Four of these a year hold the tops of a pushing robot's two wheel mounts upright.

Measure y outward from the robot's centre line and z up from the ground. Over each mount runs a 20 mm square tube, from y = 239.5 to 259.5 and z = 186 to 206. Its ends are open, and its length can be cut to suit you. At each end it stops over the middle of a cross member, a 20 mm wide tube whose top is at z = 53 and which runs out to y = 422. Your piece ties the one to the other.

The wheel's tyre fills y = 276 to 388. At axle height its tread comes within 13 mm of the cross member's mid-line.

When the robot lands on one wheel, the upper tube is pushed sideways with up to 1,000 N, in or out, shared by the two pieces at its ends. Both tubes are steel.

There are only 13 mm beside the tyre, so a flat plate standing on edge suits better than another tube. I cut it by laser from 3 mm S235 and weld it on the cross member's mid-line.

Its head covers the upper tube's whole 20 x 20 mm end, so it also closes the tube. From there it slopes outward to a foot at y = 340 to 365. The slope turns the sideways push into a force along the plate.

Each piece takes 500 N sideways. The line from head to foot is 176 mm long and reaches 103 mm out, so the force along it is 500 x 176 / 103 = 850 N. The narrowest width is about 20 mm: 850 / 60 = 14 MPa.

Buckling sets the thickness. At 3 mm, with ends taken as hinged, it holds about 3,000 N; at 2 mm only 890 N, which leaves no margin.

The part in CadQuery (millimetres):

```python
"""Drive brace. It closes a head rail's end and stands on the cross member; drawn in y and z."""

import cadquery as cq

BOTTOM = 30  # lower edge of the walls
RING_T = 3
TUBE_W = 20
BRACE_T, BRACE_FOOT = 3, (340, 365)  # from each head rail out to the cross members
TYRE_D = 260
FOOT_Y, PLATE_T = 247, 5  # the motor plate's inner face
PLATE_TOP = 56
TUBE_Z = BOTTOM + RING_T + TUBE_W / 2
TUBE_TOP = TUBE_Z + TUBE_W / 2
AXLE_Z = TYRE_D / 2
HEAD_RAIL_Y, HEAD_RAIL_Z = FOOT_Y + PLATE_T / 2, AXLE_Z + PLATE_TOP + TUBE_W / 2

inner, outer, low, high = (middle + side * TUBE_W / 2 for middle in (HEAD_RAIL_Y, HEAD_RAIL_Z) for side in (-1, 1))
brace = (
    cq.Workplane("XY")
    .polyline([(BRACE_FOOT[0], TUBE_TOP), (BRACE_FOOT[1], TUBE_TOP), (outer, high), (inner, high), (inner, low)])
    .close()
    .extrude(BRACE_T)
)

result = brace
```
